A soft silicone finger needs a rigid socket that ties it to a metal block on an underwater gripper. Datum: the holder's underside, at the finger's belly face; "behind" means away from the head's axis.

- Finger root: 10 mm long, 13 mm wide over the first 5.5 mm behind the belly face, then a half-round of R4.55. Each side has a notch 1 mm deep, from 5 to 8 mm up. The root is pushed in wet from below, and two 2 mm tubes go up ahead of it.
- Finger below the datum: its back steps out to R6.5, and its first sucker starts 0.5 mm down.
- Block: 26 mm wide, face 14 mm behind the belly. M3 threads at ±8 mm, 17.5 mm up; holes of 3 mm, 2.5 mm deep, at ±8 mm, 12 mm up.
- Load: 0.5 N sideways, 60 mm below the datum, and 0.5 N downward.
- Room: up to 10 mm in front of the belly.
- Number: 30 a year, used in fresh water.

The load is small; holding something soft and wet is the problem. The socket copies the root's section 0.3 mm tight on every side, with a 0.7 mm lead-in below. Two ramped catches stand 0.7 mm out from its walls. The root slides up over them, and its notches drop onto their flat tops. The finger's stepped back meets the underside and stops it going further.

Thirty a year do not pay for a mould, so the holder is vat printed in rigid resin. The socket is open at both ends: tubes pass, and resin drains with the part upright.

A 3.5 mm tab rises to 23 mm, so the screw heads clear the 13 mm high body. At 0.12 N m an M3 screw pulls 0.12 / (0.2 × 0.003) = 200 N, about 14 MPa under its head. Two 2.7 mm pegs enter the block's holes and locate the holder before its 3.4 mm screw holes do.

The model, in FreeCAD:

```python
"""Holder."""

import math
import FreeCAD as App
import Part
from FreeCAD import Vector

BELLY_R = 20
FINGER_LENGTH = 70
ROOT_WIDTH, TIP_WIDTH = 13, 8
BELLY = 5.5  # flat-sided layer under the half-round back
ROOT_RIB = 0.7  # share of the back's radius that is left at the root
CATCH, CATCH_Z, CATCH_L = 1, 8, 3  # a notch in each side of the root takes a ramped catch of the socket
BLOCK_R = 34  # inner face
BLOCK_W = 26
SCREW_SPAN, SCREW_Y = 16, 17.5
PEG_D = 3
PEG_L = 2
PEG_Y = 12
PEG_PLAY = 0.3
EDGE = 0.3  # broken edges and lead-ins
HOLDER_D, HOLDER_H, HOLDER_ROUND = 20, 13, 0.5
TAB_T = 3.5
TAB_H, TAB_ROUND = 23, 2
SQUEEZE, LEAD_IN = 0.3, 0.7  # a side, on the soft root
M3_CLEAR = 3.4
ACROSS = (-SCREW_SPAN / 2, SCREW_SPAN / 2)
BLOCK_TAPS = [(x, SCREW_Y) for x in ACROSS]
BLOCK_PEGS = [(x, PEG_Y) for x in ACROSS]


def tapered(root, tip, s):
    return root + (tip - root) * s / FINGER_LENGTH


def half_width(s):
    return tapered(ROOT_WIDTH, TIP_WIDTH, s) / 2


def root_section(grow=0):
    """The belly with its half-round rib."""
    r, rib, shoulder = half_width(0) + grow, ROOT_RIB * half_width(0) + grow, BELLY + grow
    foot = math.sqrt(rib**2 - grow**2)
    points = [(shoulder, foot), (shoulder, r), (-grow, r), (-grow, -r), (shoulder, -r), (shoulder, -foot)]
    lines = Part.makePolygon([Vector(x, y, 0) for x, y in points])
    arc = Part.Arc(Vector(shoulder, -foot, 0), Vector(BELLY + rib, 0, 0), Vector(shoulder, foot, 0))
    return Part.Wire(lines.Edges + [arc.toShape()])


def near(a, b):
    return abs(a - b) < 1e-4


back = BLOCK_R - BELLY_R
socket = ((0, LEAD_IN), (LEAD_IN, 0), (HOLDER_H, 0))
side, tip = ROOT_WIDTH / 2, ROOT_WIDTH / 2 - CATCH

holder = Part.makeBox(HOLDER_D, BLOCK_W, HOLDER_H, Vector(back - HOLDER_D, -BLOCK_W / 2, 0))
tab = Part.makeBox(TAB_T, BLOCK_W, TAB_H, Vector(back - TAB_T, -BLOCK_W / 2, 0))
holder = holder.fuse(tab).removeSplitter()

corners = [e for e in holder.Edges if near(abs(e.CenterOfMass.y), BLOCK_W / 2)]
holder = holder.makeFillet(TAB_ROUND, [e for e in corners if near(e.CenterOfMass.z, TAB_H)])
corners = [e for e in holder.Edges if near(abs(e.CenterOfMass.y), BLOCK_W / 2)]
holder = holder.makeFillet(HOLDER_ROUND, [e for e in corners if near(e.CenterOfMass.x, back - HOLDER_D)])

sections = [root_section(grow - SQUEEZE).translated(Vector(0, 0, z)) for z, grow in socket]
holder = holder.cut(Part.makeLoft(sections, True, True))

profile = [(side, CATCH_Z), (tip, CATCH_Z), (tip, CATCH_Z - LEAD_IN), (side, CATCH_Z - CATCH_L), (side, CATCH_Z)]
catch = Part.Face(Part.makePolygon([Vector(0, y, z) for y, z in profile])).extrude(Vector(BELLY, 0, 0))
holder = holder.multiFuse([catch, catch.mirror(Vector(0, 0, 0), Vector(0, 1, 0))]).removeSplitter()

for y, z in BLOCK_TAPS:
    holder = holder.cut(Part.makeCylinder(M3_CLEAR / 2, TAB_T, Vector(back - TAB_T, y, z), Vector(1, 0, 0)))

pegs = [
    Part.makeCylinder((PEG_D - PEG_PLAY) / 2, PEG_L, Vector(back, y, z), Vector(1, 0, 0))
    for y, z in BLOCK_PEGS
]
holder = holder.multiFuse(pegs).removeSplitter()
holder = holder.makeChamfer(EDGE, [e for e in holder.Edges if near(e.CenterOfMass.x, back + PEG_L)])

result = holder
Part.show(result)
```
